This is the seat for one wheel drive of a delivery robot, on the outside of a 3 mm welded aluminium side wall. The wall has a 61 mm port, backed by sheet to a radius of 48 mm. The drive brings an 84 mm flange, a 55.95 mm spigot 6.5 mm long, and an O-ring of 2 mm cord in a 53 mm groove that begins 1.85 mm behind the flange. Four M5 screws on a radius of 37 mm, at 30, 150, 210 and 330 degrees, reach clinch nuts inside the wall, whose closed ends keep out rain that gets past the screws. The flange's seat lies 5.5 mm outside the wall, and the drive opposite must be in line. Off a kerb the wheel pushes up with 1,510 N, 47.5 mm outside the seat. Rain must stay out. 400 a year.

Welding will distort the wall, so accuracy has to come afterwards. The ring is laser-cut from 5052 with stock on face and bore, and only its pilot is turned: 60.8 mm across and 3 mm deep, to centre it in the port. Once welded round both edges, it is faced, bored to 56 H8 in line with its opposite, and drilled through ring and wall together.

At 88 mm across it carries the whole 84 mm flange, and leaves 4 mm of wall outside for the weld. The kerb load makes 1,510 x 47.5 = 72 N m, which the flange spreads over this face.

The bore squeezes the O-ring from 2 to 1.5 mm. Its 30 degree lead-in is 1.2 mm deep and ends before the groove begins, so the O-ring enters without being cut and seals on the parallel bore. The 6.4 mm holes run on through the wall, where they take the nuts' shanks, and pass 3.4 mm outside the pilot.

CAD program (CadQuery, mm):

```python
"""Flange ring. The drive's seat. Its pilot centres it in the side's port, and it is welded round both its edges. On the welded chassis one set-up faces it,
bores it in line with the ring opposite, and drills the nuts' holes through ring and side; the O-ring seals in its bore."""

import math
import cadquery as cq


def sin(angle):
    return math.sin(math.radians(angle))


def cos(angle):
    return math.cos(math.radians(angle))


def tan(angle):
    return math.tan(math.radians(angle))


def polar(radius, angle):
    return radius * cos(angle), radius * sin(angle)


CLINCH = {3: (4.2, 6.3, 1.5), 4: (5.4, 7.9, 2), 5: (6.4, 8.7, 2)}  # hole, body across, body high
SIDE_T = 3
FLANGE_RING_D, FLANGE_RING_T, FLANGE_RING_BORE, RING_LEAD_IN = 88, 5.5, 56, 1.2  # 56 H8
PORT_D = 61
PORT_PLAY = 0.2
FLANGE_SCREWS = [polar(37, angle) for angle in (30, 150, 210, 330)]
LEAD_IN = 0.5

RING_PILOT = [((PORT_D - PORT_PLAY) / 2 - LEAD_IN, -SIDE_T), ((PORT_D - PORT_PLAY) / 2, LEAD_IN - SIDE_T), ((PORT_D - PORT_PLAY) / 2, 0), (FLANGE_RING_D / 2, 0)]

bore = FLANGE_RING_BORE / 2
ring = (
    cq.Workplane("XZ")
    .polyline([(bore, -SIDE_T), *RING_PILOT, (FLANGE_RING_D / 2, FLANGE_RING_T), (bore + RING_LEAD_IN * tan(30), FLANGE_RING_T), (bore, FLANGE_RING_T - RING_LEAD_IN)])
    .close()
    .revolve(360, (0, 0, 0), (0, 1, 0))
)
screw_holes = (
    cq.Workplane("XY", origin=(0, 0, -SIDE_T))
    .pushPoints(FLANGE_SCREWS)
    .circle(CLINCH[5][0] / 2)
    .extrude(SIDE_T + FLANGE_RING_T)
)

result = ring.cut(screw_holes)
```
